- Clamps the outer ring of a motor's front bearing, so that the shaft stays put when pushed inwards with 350 N.
- Datum: the bearing's rear face. The outer ring is 52 mm outside.
- The flange round the bearing ends 0.3 mm ahead of that face and must not be touched.
- Three M4 screws on a 73 mm circle come through the flange from the front, tightened to 1.2 N m. They end 4 mm behind the datum, and nothing behind can be reached with a tool.
- A 31 mm shaft shoulder turns in the middle.
- Free room: 7 mm behind the datum, 110 mm across.
- 6,000 a year.

No tool reaches the back, so the screws must find their threads in the retainer itself. It is a flat ring, 4 mm thick, with three tapped M4 holes that use the full length of the screws.

The 45 mm bore overlaps the bearing's outer ring by 3.5 mm all round and stays 7 mm clear of the turning shoulder. The 86 mm outside leaves 4.5 mm of steel beyond the threads.

The screws load it more than the shaft does: 1.2 N m on M4 gives about 1,500 N each. They pull 10.5 mm outside the bearing's edge and dish the ring. I estimate 190 MPa at the bore and 0.1 mm of dish, so S355 is strong enough and the 0.3 mm gap stays open.

A flat ring is blanked in one stroke, then drilled, tapped and zinc plated.

CAD program (CadQuery, mm):

```python
"""Bearing retainer."""

import cadquery as cq

RETAINER_PCD = 73
RELIEF_D = 45
RETAINER_OD, RETAINER_T = 86, 4

result = (
    cq.Workplane("XY")
    .circle(RETAINER_OD / 2)
    .circle(RELIEF_D / 2)
    .extrude(RETAINER_T)
    .polarArray(RETAINER_PCD / 2, 0, 360, 3)
    .circle(4 / 2)
    .cutThruAll()
)
```
